This shaft drives a slide's main belt, a T5 belt 22 mm wide that must advance 90 mm a turn. Measure along the shaft from the belt's middle. Two 6003 bearings (17 × 35 × 10, inner rings 22.8 across) have their inner faces at ±25. In front is a cover with a 20 mm opening and its outer face at −43. Behind, the shaft passes a 20 mm opening that ends at +45. From +46 it carries a pulley with a 14 mm bore, 18 long, a 5 × 5 × 12 key and an M5 end screw; that pulley's belt runs at +60.5. Peak torque is 4.3 N m. The main belt loads the shaft with up to 885 N and the rear belt, which pulls the opposite way, with 335 N, at up to 1333 rpm. 800 a year.

Ninety millimetres a turn means 18 teeth, 27.8 mm over their tips and 25.3 at the roots. A separate pulley keyed on a 17 mm shaft would keep only 12.65 − 8.5 − 2.3 = 1.85 mm over the keyway, so I cut the teeth in the shaft. They are 26 mm long for the 22 mm belt. The 21 mm body beside them lies below the roots, where the hob runs out, and below the inner rings' 22.8, so its ends serve as bearing shoulders.

C45 is turned, hobbed, ground and nickelled. The journals are 17.01 for a light press, the rear seat 13.99 for a slide fit, all ground in one holding. That holding is between centres, which would find no seat in a plain front face or in a tapped hole's usual 0.3 mm, 90° lead-in. So the front end has a 60° centre, 5.3 mm across, and the M5 hole's mouth a 60° countersink, 8 mm across and 2.6 deep, which leaves 8.4 mm of thread.

Both belts bend the shaft the same way, most at the rear bearing's shoulder: (335 × 30.5 × 55/60 + 442 × 5)/482 = 24 MPa. At the keyway the torque gives about 9 MPa of shear. The seat ends at 63.5, half a millimetre inside the pulley's bore, so the end screw clamps the pulley and not the shaft.

The model, in build123d:

```python
"""Drive shaft."""

import math
from build123d import *

PITCH = {2.5: 0.45, 3: 0.5, 4: 0.7, 5: 0.8}
LEAD_IN = 0.3  # at the rear journal's end; the tapped hole's own vanishes in its countersink
SEAT_LEAD_IN = 0.5  # at the end of the pulley's seat
DRILL_POINT = 140
MAIN_PITCH = 5
MAIN_LAND = 0.42
MAIN_GROOVE = (2.65, 1.75, 1.25, 0.3, 0.6)  # T5 zero-gap form: mouth, floor, depth, root radius, tip radius
MAIN_TEETH = 18
LEAD = MAIN_TEETH * MAIN_PITCH
MAIN_R = LEAD / math.tau
MAIN_OD = 2 * (MAIN_R - MAIN_LAND)
MAIN_BEARING = (17, 22.8, 35, 10)  # 6003
JOURNAL_D, JOURNAL_Y = MAIN_BEARING[0] + 0.01, 25  # m5
SHAFT_FRONT, SHAFT_CHAMFER = -41, 1
SHAFT_BODY_D, SHAFT_TEETH_Y = 21, 13
SHAFT_STEP, SHAFT_END, SHAFT_SEAT_D, SHAFT_THREAD = 46, 63.5, 14, 11
PULLEY_SEAT_D = SHAFT_SEAT_D - 0.01  # g6 in the pulley's H7 bore
SHAFT_KEY = (5, 12, 0.3)
SHAFT_KEY_Y = 54.5
SHAFT_KEY_DEPTH = 3
CENTRE_ANGLE = 60  # the shaft is ground between centres
FRONT_CENTRE = (5.3, 2.5, 5.5)  # mouth, pilot, depth
REAR_CENTRE_D = 8  # countersink at the tapped hole's mouth


def outline(corners):
    """A face through corners (u, v) or (u, v, radius), counter-clockwise."""
    with BuildSketch() as sketch:
        Polygon(*[corner[:2] for corner in corners], align=None)
        for radius in {corner[2] for corner in corners if len(corner) > 2} - {0}:
            rounded = [(u, v, 0) for u, v, *r in corners if r == [radius]]
            fillet([sketch.vertices().sort_by_distance(point)[0] for point in rounded], radius)
    return sketch.sketch


def turned(profile):
    """A solid of revolution about z through (diameter, z)."""
    with BuildPart() as solid:
        with BuildSketch(Plane.XZ):
            Polygon(*[(d / 2, z) for d, z in profile], align=None)
        revolve(axis=Axis.Z)
    return solid.part


def tap_drill(d):
    return round(d - PITCH[d], 2)


def drill_point(d):
    return d / 2 / math.tan(math.radians(DRILL_POINT / 2))


def mouth(d, lead_in):
    return [(0, 0), (d + 2 * lead_in, 0), (d, -lead_in)] if lead_in else [(0, 0), (d, 0)]


def blind_hole(d, depth, pilot, drilled):
    return turned([*mouth(d, LEAD_IN), (d, -depth), (pilot, -depth), (pilot, -drilled), (0, -drilled - drill_point(pilot))])


def tapped_hole(d, depth):
    add(blind_hole(d, depth, tap_drill(d), depth + 3 * PITCH[d]), mode=Mode.SUBTRACT)


def pulley_section(teeth, outside_d, groove):
    """A timing pulley's teeth; the first groove lies on +x."""
    width, floor, depth, root_r, tip_r = groove
    rim = math.sqrt(outside_d**2 - width**2) / 2
    root = outside_d / 2 - depth
    space = outline([(root, -floor / 2, root_r), (rim, -width / 2), (rim + 1, 0), (rim, width / 2), (root, floor / 2, root_r)])
    with BuildSketch() as section:
        Circle(outside_d / 2)
        with PolarLocations(0, teeth):
            add(space, mode=Mode.SUBTRACT)
        fillet([corner for corner in section.vertices() if math.isclose(math.hypot(corner.X, corner.Y), outside_d / 2, abs_tol=0.01)], tip_r)
    return section.sketch


def shaft_profile(stock=0.0):
    """Diameters and places, without the teeth; stock stands on the journals and the pulley's seat until they are ground."""
    journal, seat = JOURNAL_D + 2 * stock, PULLEY_SEAT_D + 2 * stock
    return [(MAIN_BEARING[0] - 2 * SHAFT_CHAMFER, SHAFT_FRONT), (journal, SHAFT_FRONT + SHAFT_CHAMFER + stock), (journal, -JOURNAL_Y),
            (SHAFT_BODY_D, -JOURNAL_Y), (SHAFT_BODY_D, JOURNAL_Y), (journal, JOURNAL_Y), (journal, SHAFT_STEP - LEAD_IN - stock),
            (MAIN_BEARING[0] - 2 * LEAD_IN, SHAFT_STEP), (seat, SHAFT_STEP), (seat, SHAFT_END - SEAT_LEAD_IN - stock), (SHAFT_SEAT_D - 2 * SEAT_LEAD_IN, SHAFT_END)]


def centre_cone(d):
    return d / 2 / math.tan(math.radians(CENTRE_ANGLE / 2))


def front_centre():
    """Diameters and places, from the centre's bottom to its mouth."""
    d, pilot, depth = FRONT_CENTRE
    bottom = SHAFT_FRONT + depth
    return [(0, bottom + drill_point(pilot)), (pilot, bottom), (pilot, SHAFT_FRONT + centre_cone(d - pilot)), (d, SHAFT_FRONT)]


with BuildPart() as shaft:
    add(turned([*front_centre(), *shaft_profile(), (REAR_CENTRE_D, SHAFT_END), (0, SHAFT_END - centre_cone(REAR_CENTRE_D))]))
    extrude(pulley_section(MAIN_TEETH, MAIN_OD, MAIN_GROOVE), SHAFT_TEETH_Y, both=True)
    with BuildSketch(Plane.YZ.offset(SHAFT_SEAT_D / 2)):
        with Locations((0, SHAFT_KEY_Y)):
            SlotOverall(SHAFT_KEY[1], SHAFT_KEY[0], rotation=90)
    extrude(amount=-SHAFT_KEY_DEPTH, mode=Mode.SUBTRACT)
    with Locations((0, 0, SHAFT_END)):
        tapped_hole(5, SHAFT_THREAD)

result = shaft.part
```
